This plate ends a measuring machine's guide box and carries its connections. Datum: centre line at table height on the outer face; x right seen from the machine's front, z up; depth inward; mm.

- Cover sheets 1.52 thick, 340 wide outside, z −224 to 90, top radii 14, end at depth 12, flush with the plate. M4 screws enter both sides at depth 18.5, z 25 and −198.
- Rails and a shelf meet it at depth 25; the shelf has M5 screws at x −135 and −55, z −210.
- Three M18 sockets: x −110, −65, −20, z −130.
- M22 stop button at (−90, 10), for panels up to 6.
- Air filters, M4: x 10, 30, 50, 110, z 8. Tube grommet, 9 mm: (−35, −20).
- It withstands a struck button and pulled plugs; 60 a year.

The plate has two jobs that want different thicknesses: side screws need depth, panel fittings need a thin wall. Milled from 25 mm plate, it gets both.

A pocket 296 x 270 mm, 20 mm deep, leaves a 5 mm wall for sockets and button, inside the button's 6 mm limit. The rim round it is 20.5 mm thick where the covers lie, enough for M4 threads from the side and M5 threads from the shelf. It also stiffens the wall when the button is struck.

The outer 12 mm have the full outline. Behind that the plate steps in by 1.52 mm, so the covers lie in a rebate and their cut edges are hidden. The top outer edge is rounded by 12 mm.

The holes for sockets and button are 0.5 mm larger than their threads. 6061 mills quickly, and the plate is powder coated to match the covers.

The part in CadQuery (millimetres):

```python
"""Box rear. The outer face lies on y = 0 and depth runs along +y; x runs to the right seen from behind the machine, opposite to the brief's x, so turn() changes its sign."""

import math
import cadquery as cq

PITCH = {2: 0.4, 3: 0.5, 4: 0.7, 5: 0.8, 6: 1, 8: 1.25, 10: 1.5, 20: 2.5}  # ISO 261
SHEET = 1.52
CUTTER_R = 8
GROMMET_HOLE = 9
BOX_W = 340
BOX_Z = (-224, 90)
BOX_R = 14
COVER_L = 1199
END_T, END_NOSE, END_RIM, END_WALL = 25, 12, 22, 5
BOX_INSIDE = BOX_W / 2 - SHEET
COVER_END_Y = COVER_L - 6.5
COVER_SCREW_Z = 25
COVER_LOW_Z = -198
SHELF_SCREW_X = (-135, -55)
SHELF_SCREW_Z = -210
SOCKET_M = 18
PANEL_PLAY = 0.5
# Points on the panel are (x, z)
SOCKETS = [(x, -130) for x in (-110, -65, -20)]
BUTTON_M, BUTTON = 22, (-90, 10)
FILTER, FILTER_SCREWS, AIR_HOLE = (80, -20), [(-30, 28), (30, 28)], (-35, -20)
FINE_FILTER, FINE_FILTER_SCREWS = (FILTER[0] - 60, FILTER[1]), [(-10, 28), (10, 28)]


def moved(points, by):
    return [(x + by[0], z + by[1]) for x, z in points]


def turn(points):
    return [(-x, z) for x, z in points]


def drill(plane, points, d, depth):
    return plane.pushPoints(points).circle(d / 2).extrude(depth)


def tap(plane, points, m, depth):
    """A blind thread, drilled three pitches deeper."""
    thread = drill(plane, points, m, depth)
    return thread.union(drill(plane, points, round(m - PITCH[m], 1), depth + 3 * PITCH[m]))


def box_section(inset, start, end):
    low, high = BOX_Z
    return (
        cq.Workplane("XY", origin=(0, start, low + inset))
        .box(BOX_W - 2 * inset, end - start, high - low - 2 * inset, centered=(True, False, False))
        .edges("|Y").edges(">Z").fillet(BOX_R - inset)
    )


low, high = BOX_Z
end = box_section(0, 0, END_NOSE).union(box_section(SHEET, END_NOSE, END_T))

# Rounded nose along the top edge
bend = END_NOSE * math.sqrt(0.5)
nose = (
    cq.Workplane("YZ")
    .moveTo(-1, high + 1)
    .lineTo(-1, high - END_NOSE)
    .lineTo(0, high - END_NOSE)
    .threePointArc((END_NOSE - bend, high - END_NOSE + bend), (END_NOSE, high))
    .lineTo(END_NOSE, high + 1)
    .close()
    .extrude(BOX_W / 2, both=True)
)
end = end.cut(nose)

# Pocket inside the rim
pocket = (
    cq.Workplane("XZ", origin=(0, END_T, (low + high) / 2))
    .rect(BOX_W - 2 * END_RIM, high - low - 2 * END_RIM)
    .extrude(END_T - END_WALL)
    .edges("|Y").fillet(CUTTER_R)
)
end = end.cut(pocket)

# Cover screws on both sides
y = COVER_L + END_NOSE - COVER_END_Y
side = cq.Workplane("YZ", origin=(-BOX_INSIDE, 0, 0))
cover_screws = tap(side, [(y, COVER_SCREW_Z), (y, COVER_LOW_Z)], 4, 10)
end = end.cut(cover_screws).cut(cover_screws.mirror("YZ"))

# Panel holes
wall = cq.Workplane("XZ", origin=(0, END_WALL, 0))
filter_screws = moved(FILTER_SCREWS, FILTER) + moved(FINE_FILTER_SCREWS, FINE_FILTER)
end = (
    end.cut(drill(wall, turn(SOCKETS), SOCKET_M + PANEL_PLAY, END_WALL))
    .cut(drill(wall, turn([BUTTON]), BUTTON_M + PANEL_PLAY, END_WALL))
    .cut(drill(wall, turn(filter_screws), 4, END_WALL))
    .cut(drill(wall, turn([AIR_HOLE]), GROMMET_HOLE, END_WALL))
)

# Shelf screws
inner = cq.Workplane("XZ", origin=(0, END_T, 0))
end = end.cut(tap(inner, turn([(x, SHELF_SCREW_Z) for x in SHELF_SCREW_X]), 5, 12))

result = end
```
